This part pushes a drone's packed parachute out of its can.
- Datum: the can's axis and inner floor. The bore is 88.8 mm, with a key 3 mm wide and 1.5 mm high along its rear.
- The spring is 34 mm outside and stands on the axis, on a round seat 34.4 mm across that rises 3 mm from the floor. Cocked, its top is 31 mm above the floor and it pushes with 200 N; it then extends by 42 mm.
- A steel hook holds the piston down from below. Its shank is 4 × 8.7 mm and reaches from 0.7 mm behind the axis to 8 mm forward of it, and its head, 34 mm long fore and aft, lies on top.
- Two M3 screws, 9 mm each side of the axis, pull the piston down during assembly.
- Two 3 mm bridle lines run up through it, 28 mm each side and 24 mm forward of the axis. They must run freely.
- The canopy needs as much room as possible.
- It must not tilt and jam. 200 a year.

A flat disc on top of the spring would waste the space around it. I shape the piston like a hat instead: the crown covers the spring, and the brim lies 1 mm above the can's floor. The canopy packs into the ring around the crown, 32 mm deep.

The brim is 88 mm across, 0.4 mm clear all round. Its outer skirt is 24 mm high, so it guides the piston and limits its tilt to about 2°. A notch in it runs on the can's key, which keeps the hook and bridle holes in line.

The crown's top is 4 mm thick. The hook's head spans the full width of the spring, so the crown is backed right across in that direction. It has a 4.3 × 9 mm slot for the shank and two 3.4 mm holes for the screws. The 2 mm brim has two 8 mm holes for the bridle.

With thin walls at several heights and only 200 a year, I print it in PA12.

The model, in CadQuery:

```python
"""Parachute piston. The can's axis is the z axis, its inner floor lies at z = 244, and y points forward."""

import cadquery as cq

WALL = 1.6
ANCHORS = [(50, -92), (53, -124)]
CHUTE_Y = -116
CAN_D = 92
CAN_Z = 241
CAN_FLOOR = 3
BRIDLE_X = 28
BRIDLE_HOLE = 8
PISTON_KEY, COCKING_HOLES = (3, 1.5), [(9, 0)]  # two long M3 screws draw the piston down, and come out before the canopy goes in
EJECTOR_D = 34
EJECTOR_L = 28
EJECTOR_Z = CAN_Z + 6
HOOK_T = 4
HOOK_W = 8
HOOK_BITE = 0.7
PISTON_TOP = EJECTOR_Z + EJECTOR_L + 4
M3_CLEAR = 3.4


def both(points):
    """Points on the right side, each followed by its twin on the left."""
    return [(s * p[0], *p[1:]) for p in points for s in (1, -1)]


r, hat, foot = CAN_D / 2 - WALL - 0.4, EJECTOR_D / 2 + 0.8, CAN_Z + CAN_FLOOR + 1
seat_z = EJECTOR_Z + EJECTOR_L

piston = (
    cq.Workplane("XZ")
    .polyline([(0, seat_z), (hat, seat_z), (hat, foot), (r - 0.6, foot), (r, foot + 0.6), (r, foot + 24), (r - 1.2, foot + 24), (r - 1.2, foot + 2), (hat + WALL, foot + 2), (hat + WALL, PISTON_TOP), (0, PISTON_TOP)])
    .close()
    .revolve(360, (0, 0), (0, 1))
)

hook_slot = (
    cq.Workplane("XY", origin=(0, (HOOK_W - HOOK_BITE) / 2, seat_z))
    .rect(HOOK_T + 0.3, HOOK_W + HOOK_BITE + 0.3)
    .extrude(PISTON_TOP - seat_z)
)
keyway = (
    cq.Workplane("XY", origin=(0, -r, foot))
    .rect(PISTON_KEY[0] + 0.8, 2 * PISTON_KEY[1])
    .extrude(PISTON_TOP - foot)
)
cocking_holes = (
    cq.Workplane("XY", origin=(0, 0, seat_z))
    .pushPoints(both(COCKING_HOLES))
    .circle(M3_CLEAR / 2)
    .extrude(PISTON_TOP - seat_z)
)
# slides along the bridle, which keeps it captive
bridle_holes = (
    cq.Workplane("XY", origin=(0, 0, foot))
    .pushPoints(both([(BRIDLE_X, ANCHORS[0][1] - CHUTE_Y)]))
    .circle(BRIDLE_HOLE / 2)
    .extrude(2)
)

result = piston.cut(hook_slot).cut(keyway).cut(cocking_holes).cut(bridle_holes)
```
